An air-driven piston closes two pivoted fingers on a plastic sprue. Heights count upward from the finger pivots, on the bore's axis.

- Cylinder bore: 20 mm, from 78 to 128, closed above; air at 0.5 to 0.6 MPa enters there. Below it a 14.2 mm guide bore runs down to 8.
- When gripping, the fingers' round steel noses, 3.5 mm in radius, have their centres at height 16, 8.5 mm either side of the axis. Pushing them apart closes the jaws; they must release by themselves.
- From that position the piston rises 15 mm to open and can sink 4.5 mm if no sprue is there.
- A return spring, 16 mm inside and 18.6 mm outside, stands on the floor at 78 and is 25 mm long when gripping.
- An 8 mm inductive switch faces the axis at height 50, 7.7 mm away, with 2 mm range. It must respond only to a gripped sprue.
- 300 a year.

Everything here is round, so one turned piece can be piston, guide rod, wedge and switch target. I choose 42CrMo4 and harden the wedge, because the noses rub on it.

The wedge is a cone of 15° half-angle. It multiplies the push on each nose by 1 / (2 tan 15°) = 1.9 before friction. Even at a friction coefficient of 0.15 the friction angle is only 8.5°, so it still releases. It runs from 1 mm at the tip to the 14 mm rod.

The 19.9 mm head is 10 mm high. Its underside stands at 103 when gripping, which leaves the spring its 25 mm. A groove 2.7 mm wide with a 16.5 mm floor squeezes a 2 mm O-ring by 12%.

A 4 mm collar between two 8 mm necks works the switch. On a sprue it faces the switch at 0.7 mm. Open or empty, a neck stands there instead, 3.7 mm away and out of range. When empty, the collar still overlaps the switch's rim by 0.5 mm, and when gripping it covers only half of the 8 mm face, so both positions are to be tested.

The part in FreeCAD (millimetres):

```python
"""Gripper piston."""

import math
import FreeCAD as App
import Part
from FreeCAD import Vector


class GRIPPER:
    top = 128
    pivots_x = (-10, 10)


class FINGER:  # the jaws open to 22 and press with 68 N each
    nose = 3.5
    nose_at = (-1.5, 16)


class PISTON:
    d = 19.9
    head = 10
    rod = 14
    tip = 1
    cone = 15
    groove = (16.5, 2.7)
    stroke = 15
    lead_in = 0.5
    neck = 8
    necks_z = ((29, 47), (51, 62))


def turned(profile):
    """A solid of revolution about Z from a row of (radius, z)."""
    points = [Vector(r, 0, z) for r, z in profile]
    face = Part.Face(Part.makePolygon(points + points[:1]))
    return face.revolve(Vector(0, 0, 0), Vector(0, 0, 1), 360)


def across(size):
    return -size / 2, size / 2


def piston_profile():
    p, cone = PISTON, math.radians(PISTON.cone)
    nose_x, nose_z = GRIPPER.pivots_x[1] + FINGER.nose_at[0], FINGER.nose_at[1]
    apex = nose_z - (nose_x * math.cos(cone) - FINGER.nose) / math.sin(cone)
    tip, shoulder = (apex + d / 2 / math.tan(cone) for d in (p.tip, p.rod))
    top = GRIPPER.top - p.stroke
    low, high = (top - p.head / 2 + v for v in across(p.groove[1]))
    necks = [(d / 2, z) for start, end in p.necks_z for d, z in ((p.rod, start), (p.neck, start), (p.neck, end), (p.rod, end))]
    return [(0, tip), (p.tip / 2, tip), (p.rod / 2, shoulder), *necks, (p.rod / 2, top - p.head), (p.d / 2 - p.lead_in, top - p.head), (p.d / 2, top - p.head + p.lead_in),
            (p.d / 2, low), (p.groove[0] / 2, low), (p.groove[0] / 2, high), (p.d / 2, high), (p.d / 2, top - p.lead_in), (p.d / 2 - p.lead_in, top), (0, top)]


piston = turned(piston_profile())

result = piston
Part.show(result)
```
